This body of a hand-lever air valve (five G1/4 ports, 10 bar, 4,000 a year) guides a 15.9 mm spool with seals 16.4 mm across at 7.4, 14.6 and 29.6 mm either side of its middle; the spool shifts 3 mm each way from the body's centre, and its shoulders, 66 mm apart, stop on flat end covers. Fittings are 20 mm across, two M5 screws 56 mm apart hold the broad side to a plate, and the room is 80 × 35 × 60 mm. About the bore's axis, M4 cover screws stand on rectangles of 20 × 45 mm (front) and 17 × 42 mm (rear), width first, reaching in 5.5 and 7.5 mm, and each cover presses an 18.77 × 1.78 mm O-ring round the bore and a 2.57 × 1.78 mm one round a supply-air outlet, 10.5 mm toward the M5 heads and 11 mm toward the supply port.

Shoulders 66 mm apart plus 6 mm of stroke make the body 72 mm long. An aluminium 6061 extrusion gives the 30 × 55 mm section; it is sawn, bored, milled, honed and anodised.

Two ports above and three below, each row at 22 mm, clear the fittings and put the chambers 11 mm apart. Chambers 5 mm wide with 1 mm sloped edges leave lands from 3.5 to 7.5 and 14.5 to 18.5 mm before blending. At mid-stroke the switching seals' middles therefore stand 0.1 mm inside them, and supply can't reach exhaust. The 20° slopes are blended, since seals cross them under pressure.

The outer chambers are 20 mm across, the others 22, to keep metal beside the mounting counterbores. O-ring recesses 1.35 mm deep squeeze the cord by 24%.

A 3.2 mm gallery runs from end to end. A 1.2 mm cross drilling feeds it from the supply port, and its outer end is stepped for a 2 mm plug ball, with the rim staked over.

The model, in FreeCAD:

```python
"""Body."""

from math import radians, sin, sqrt, tan
import FreeCAD as App
import Part
from FreeCAD import Vector

DRILL_POINT = 140  # of all blind holes
BODY_L, BODY_W, BODY_H, BODY_R = 72, 30, 55, 1.5
PORT_PITCH = 22
PORT_D = 13.157
PORT_DRILL = 11.8
SPOT_D, SPOT_DEPTH, PORT_SINK = 20, 1.5, 13.5
PORT_THREAD, PORT_DEPTH = 12, 14.2  # below the spot face
WINDOW_L, WINDOW_FLOOR = 11, 8.8  # slot from each port into its chamber
BORE, CHAMBER_W = 16, 5
CHAMBER_DS = (20, 22, 22, 22, 20)  # the outer two keep clear of the mounting holes
LEAD_IN, LEAD_ANGLE, LAND_R, MOUTH_R = 1, 20, 1.5, 0.5  # slope on every edge that a seal crosses, blended at both ends
RECESS_D, RECESS_DEPTH = 22.4, 1.35
MOUNT_PITCH, MOUNT_Z, MOUNT_CBORE, MOUNT_DEPTH = 56, 13, 9.5, 9
MOUNT_D = 5.5  # for M5
PILOT_Z, PLUG_D, PLUG_HOLE = -10.5, 2, 1.9
PLUG_DEPTH, FEED_D = 2, 1.2  # the plug ball sits on the step down to the feed drilling
STAKE_D, STAKE_DEPTH, STAKE_MOUTH = 2.2, 0.3, 1.7  # the rim is staked over the ball
GALLERY_Y, GALLERY_Z, GALLERY_D, PILOT_RECESS_D = -10.5, -11, 3.2, 6.2  # the solenoid valves share this body; here the covers shut its pilot gallery
M4 = 4
M4_DRILL = 3.3
BODY_THREAD, BODY_DRILL = 9, 10.5
FRONT_SCREWS = (20, 45)
REAR_SCREWS = (17, 42)
CHAMBERS = [k * PORT_PITCH / 2 for k in range(-2, 3)]  # ports 5, 4, 1, 2, 3
WORK_PORTS, LOWER_PORTS = CHAMBERS[1::2], CHAMBERS[::2]
LEAD_RISE = LEAD_IN * tan(radians(LEAD_ANGLE))
PLUG_SEAT = PLUG_DEPTH + (PLUG_HOLE - FEED_D) / 2 / tan(radians(DRILL_POINT / 2))
PLUG_SUNK = PLUG_SEAT - sqrt(PLUG_D**2 - FEED_D**2) / 2  # the ball's middle, below the face

ORIGIN = Vector(0, 0, 0)
X, Y, Z = Vector(1, 0, 0), Vector(0, 1, 0), Vector(0, 0, 1)
DOWN = Vector(0, 0, -1)


def drilled(d, depth):
    """A blind hole with the drill's point, from z = 0 downward."""
    tip = depth + d / 2 / tan(radians(DRILL_POINT / 2))
    profile = Part.makePolygon(
        [ORIGIN, Vector(0, 0, -tip), Vector(d / 2, 0, -depth), Vector(d / 2, 0, 0), ORIGIN]
    )
    return Part.Face(profile).revolve(ORIGIN, Z, 360)


def tapped(d, thread, drill, depth):
    """A blind tapped hole, from z = 0 downward."""
    return drilled(drill, depth).fuse(Part.makeCylinder(d / 2, thread, ORIGIN, DOWN))


def end_plane(x, way):
    """The plane across the spool's axis at x, facing along way; its own y is up."""
    return App.Placement(Vector(x, 0, 0), App.Rotation(Vector(0, way, 0), Z, Vector(way, 0, 0)))


def blend(before, corner, after, radius):
    """Start, middle and end of the arc that rounds a corner."""
    u = (before - corner).normalize()
    v = (after - corner).normalize()
    half_angle = u.getAngle(v) / 2
    length = radius / tan(half_angle)
    inward = (u + v).normalize()
    middle = corner + inward * (radius / sin(half_angle) - radius)
    return corner + u * length, middle, corner + v * length


body = Part.makeBox(BODY_L, BODY_W, BODY_H, Vector(-BODY_L / 2, -BODY_W / 2, -BODY_H / 2))
body = body.makeFillet(BODY_R, [e for e in body.Edges if abs(e.tangentAt(e.FirstParameter).x) > 0.9])

# Bore with five chambers, and an O-ring recess at each end
end, recess = BODY_L / 2, BODY_L / 2 - RECESS_DEPTH
land, mouth = BORE / 2, BORE / 2 + LEAD_RISE
points = [(-end, 0), (-end, RECESS_D / 2), (-recess, RECESS_D / 2), (-recess, mouth), (-recess + LEAD_IN, land)]
for x, d in zip(CHAMBERS, CHAMBER_DS):
    left, right = x - CHAMBER_W / 2, x + CHAMBER_W / 2
    points += [
        (left - LEAD_IN, land),
        (left, mouth),
        (left, d / 2),
        (right, d / 2),
        (right, mouth),
        (right + LEAD_IN, land),
    ]
points += [(recess - LEAD_IN, land), (recess, mouth), (recess, RECESS_D / 2), (end, RECESS_D / 2), (end, 0)]
reach = CHAMBERS[-1] + CHAMBER_W  # past the last chamber, short of the recesses
corners = [Vector(x, y, 0) for x, y in points]
half = []
start = corners[0]
for before, corner, after in zip(corners, corners[1:], corners[2:]):
    radius = 0
    if abs(corner.x) < reach:
        if abs(corner.y - land) < 0.05:
            radius = LAND_R
        elif abs(corner.y - mouth) < 0.05:
            radius = MOUTH_R
    if radius:
        first, middle, last = blend(before, corner, after, radius)
        half.append(Part.LineSegment(start, first).toShape())
        half.append(Part.Arc(first, middle, last).toShape())
        start = last
    else:
        half.append(Part.LineSegment(start, corner).toShape())
        start = corner
half.append(Part.LineSegment(start, corners[-1]).toShape())
half.append(Part.LineSegment(corners[-1], corners[0]).toShape())
body = body.cut(Part.Face(Part.Wire(half)).revolve(ORIGIN, X, 360))

screw_hole = tapped(M4, BODY_THREAD, M4_DRILL, BODY_DRILL)
for way, screws in ((-1, FRONT_SCREWS), (1, REAR_SCREWS)):
    holes = [
        screw_hole.translated(Vector(i * screws[0] / 2, j * screws[1] / 2, 0)) for i in (-1, 1) for j in (-1, 1)
    ]
    holes.append(
        Part.makeCylinder(PILOT_RECESS_D / 2, RECESS_DEPTH, Vector(way * GALLERY_Y, GALLERY_Z, 0), DOWN)
    )
    holes = Part.makeCompound(holes)
    holes.Placement = end_plane(way * BODY_L / 2, way)
    body = body.cut(holes)
body = body.cut(Part.makeCylinder(GALLERY_D / 2, BODY_L, Vector(-BODY_L / 2, GALLERY_Y, GALLERY_Z), X))

# Working ports on top; supply and exhausts underneath
r, a = CHAMBER_W / 2, (WINDOW_L - CHAMBER_W) / 2
slot = Part.Wire(
    [
        Part.LineSegment(Vector(r, -a, 0), Vector(r, a, 0)).toShape(),
        Part.Arc(Vector(r, a, 0), Vector(0, a + r, 0), Vector(-r, a, 0)).toShape(),
        Part.LineSegment(Vector(-r, a, 0), Vector(-r, -a, 0)).toShape(),
        Part.Arc(Vector(-r, -a, 0), Vector(0, -a - r, 0), Vector(r, -a, 0)).toShape(),
    ]
)
window = Part.Face(slot).extrude(Vector(0, 0, WINDOW_FLOOR + SPOT_DEPTH - BODY_H / 2))
port_hole = [
    Part.makeCylinder(SPOT_D / 2, SPOT_DEPTH),
    Part.makeCone(PORT_SINK / 2, PORT_D / 2, (PORT_SINK - PORT_D) / 2, ORIGIN, DOWN),
    Part.makeCylinder(PORT_D / 2, PORT_THREAD, ORIGIN, DOWN),
    drilled(PORT_DRILL, PORT_DEPTH),
    window,
]
for way, ports in ((1, WORK_PORTS), (-1, LOWER_PORTS)):
    turn = App.Rotation(X, 0 if way > 0 else 180)
    for x in ports:
        floor = App.Placement(Vector(x, 0, way * (BODY_H / 2 - SPOT_DEPTH)), turn)
        for step in port_hole:
            tool = step.copy()
            tool.Placement = floor
            body = body.cut(tool)

# Mounting holes, and the pilot drilling into the supply port
for x in (-MOUNT_PITCH / 2, MOUNT_PITCH / 2):
    centre = Vector(x, -BODY_W / 2, MOUNT_Z)
    body = body.cut(Part.makeCylinder(MOUNT_D / 2, BODY_W, centre, Y))
    body = body.cut(Part.makeCylinder(MOUNT_CBORE / 2, MOUNT_DEPTH, centre, Y))
pilot = Vector(0, -BODY_W / 2, PILOT_Z)
body = body.cut(Part.makeCylinder(FEED_D / 2, BODY_W / 2, pilot, Y))

# The punch's mark, and the rim that it closes over the ball
ball_seat = drilled(PLUG_HOLE, PLUG_DEPTH - PLUG_SUNK).translated(Vector(0, 0, -PLUG_SUNK))
ball = Part.makeSphere(PLUG_D / 2, Vector(0, 0, -PLUG_SUNK), Z, -30, 90, 360)  # its underside lies in the open hole
rim = Part.makeCylinder(STAKE_MOUTH / 2, PLUG_SUNK, ORIGIN, DOWN)
stake = Part.makeCylinder(STAKE_D / 2, STAKE_DEPTH, ORIGIN, DOWN)
face = App.Placement(pilot, App.Rotation(X, 90))
for step in (ball_seat, ball, rim, stake):
    tool = step.copy()
    tool.Placement = face.multiply(step.Placement)
    body = body.cut(tool)

result = body.removeSplitter()
Part.show(result)
```
